A hollow shaft joins motor, brake and gear input in a robot joint; 3,000 a year. Datum: front face of the front bearing, z = 0, rearward positive.

- Front bearing 25 × 37 × 7, z 0 to 7. It takes 110 N of thrust either way.
- Spacer sleeve, 25 mm bore, z −18 to 0. The gear's cam bears on its front: 14 mm centring bore, 3.5 mm web, four M2.5 × 8 screws on a 19 mm circle. These screws must also clamp sleeve and inner ring.
- Rotor, 28.06 mm bore, bonded, z 12 to 27, fitted from the rear.
- Rear bearing 20 × 27 × 4, from z 28.5.
- Brake hub, aluminium, 19.5 mm bore, pressed on, z 32.5 to 40.
- Two adjusting rings, M18 × 0.5, between z 40.4 and 47.7.
- A 10 mm cable tube passes through, turning at another speed, in a 10 × 15 × 4 bearing at the tail. Nothing may pass z 48.
- 3,030 rpm, about 1 N m, cold to 80 °C.

Everything here is concentric, so the shaft is turned. C45 expands like the bearings' steel, so the fits hold cold and hot. Both journals are ground, to 25.004 and 20.004 mm.

Thrust sets the front end. The inner ring rests against a 28 mm shoulder at z 7. The shaft's front face stops 0.3 mm short of the cam, so the four screws pull the cam against sleeve and ring rather than against the shaft. A short 13.96 mm nose centres the cam.

A 31 mm collar stops the rotor at z 12. Behind the 28 mm rotor seat each step is smaller than the last: 22, 20, 19.55, then, past a relief groove, the M18 × 0.5 thread. Each part therefore slides on from the rear over smaller ones. The brake seat is 0.05 mm over the hub's bore, for the press fit. The aluminium hub expands more than the shaft, which leaves about 0.036 mm of it at 80 °C.

The bore is 12 mm at the front and 14 mm behind, clear of the cable tube. A 15.02 mm pocket in the tail takes the tube's bearing, flush with the shaft's end at z 47.2.

CAD program (OpenSCAD, mm):

```openscad
/* Large motor shaft. The brief's datum, the front bearing's front face, lies at z = 30.5 here; +z points rearward in both. */

$fn = 96;
eps = 0.01;

bearing_z = 30.5;
rotor_seat_r = 14;
LEAD_IN = 0.5;
EDGE = 0.3;
SLIP = 0.02;  // off a pilot's radius
PRESS = 0.025;  // onto the radius of the brake hub's seat; over two thirds of it are left at 80 C
BEARING_PRESS = 0.002;  // onto a ground journal's radius, k5: steel in steel, it takes 3 um of a C3 clearance of 13 to 28, cold or warm
PITCH = 0.45;  // M2.5
CAM_WEB_T = 3.5;
CAM_PILOT_R = 7;
CAM_SCREW_R = 9.5;
CAM_SCREWS = 4;
FRONT_BEARING = [25, 37, 7];
REAR_BEARING = [20, 27, 4];
TUBE_BEARING = [10, 15, 4];
LIP_T = 1.5;
NIP = 0.3;
SLEEVE_L = 18;
WINDING = 3;

cam_face = bearing_z - SLEEVE_L;
cam_web_z = cam_face - CAM_WEB_T;
shaft_face = cam_face + NIP;
lip_z = bearing_z + FRONT_BEARING[2];
motor_room_z = lip_z + LIP_T;
stack_z = motor_room_z + 0.5 + WINDING;

REAR_BEARING_Z = 59;
SHAFT_BORE_R = 6;
TAIL_BORE_R = 7;
TAIL_BORE_Z = 26;
SHAFT_END = 77.7;
BRAKE_SEAT_R = 9.75;
TAIL_R = 9;
TAIL_Z = 70.5;
TAIL_RELIEF = 1.5;
RELIEF_DEPTH = 0.4;
CAM_TAP_DEPTH = 5.5;

REAR_BEARING_TOP = REAR_BEARING_Z + REAR_BEARING[2];
TUBE_BEARING_Z = SHAFT_END - TUBE_BEARING[2];

front_r = FRONT_BEARING[0] / 2 + BEARING_PRESS;
rear_r = REAR_BEARING[0] / 2 + BEARING_PRESS;
rear_end = REAR_BEARING_TOP - EDGE;
abutment_r = FRONT_BEARING[0] / 2 + 1.5;
rear_abutment_r = REAR_BEARING[0] / 2 + 1;
sleeve_r = FRONT_BEARING[0] / 2 - SLIP;
pocket_r = TUBE_BEARING[1] / 2 + SLIP / 2;
nose = cam_web_z + 1;
seat_end = REAR_BEARING_Z - 1;
relief_z = TAIL_Z - TAIL_RELIEF;

shaft_outline = [
    [SHAFT_BORE_R, nose],
    [CAM_PILOT_R - SLIP, nose, EDGE],
    [CAM_PILOT_R - SLIP, shaft_face],
    [sleeve_r, shaft_face, LEAD_IN],
    [sleeve_r, bearing_z],
    [front_r, bearing_z + LEAD_IN],
    [front_r, lip_z],
    [abutment_r, lip_z],
    [abutment_r, motor_room_z + 1],
    [rotor_seat_r + 1.5, motor_room_z + 1],
    [rotor_seat_r + 1.5, stack_z],
    [rotor_seat_r, stack_z],
    [rotor_seat_r, seat_end, LEAD_IN],
    [rear_abutment_r, seat_end],
    [rear_abutment_r, REAR_BEARING_Z],
    [rear_r, REAR_BEARING_Z],
    [rear_r, rear_end],
    [BRAKE_SEAT_R + PRESS, REAR_BEARING_TOP],
    [BRAKE_SEAT_R + PRESS, relief_z, EDGE],
    [TAIL_R - RELIEF_DEPTH, relief_z],
    [TAIL_R - RELIEF_DEPTH, TAIL_Z],
    [TAIL_R, TAIL_Z],
    [TAIL_R, SHAFT_END, EDGE],
    [pocket_r, SHAFT_END, EDGE],
    [pocket_r, TUBE_BEARING_Z],
    [TAIL_BORE_R, TUBE_BEARING_Z],
    [TAIL_BORE_R, TAIL_BORE_Z],
    [SHAFT_BORE_R, TAIL_BORE_Z]
];

// An outline from corners [r, z] or [r, z, chamfer].
function chamfered(corners) =
    let (n = len(corners))
    [for (k = [0 : n - 1])
        let (c = corners[k], p = [c[0], c[1]])
        if (len(c) == 2) p
        else for (other = [corners[(k + n - 1) % n], corners[(k + 1) % n]])
            let (q = [other[0], other[1]])
            p + (q - p) * c[2] / norm(q - p)];

// A hole that runs up from z = 0.
module drill(d, depth) {
    translate([0, 0, -eps])
        cylinder(d = d, h = depth + eps);
}

// A blind tapped hole, drilled three pitches deeper.
module tap(m, depth) {
    drill(m, depth);
    drill(m - PITCH, depth + 3 * PITCH);
}

difference() {
    rotate_extrude()
        polygon(chamfered(shaft_outline));

    for (k = [0 : CAM_SCREWS - 1])
        rotate([0, 0, 360 * k / CAM_SCREWS])
            translate([CAM_SCREW_R, 0, shaft_face])
                tap(2.5, CAM_TAP_DEPTH);
}
```
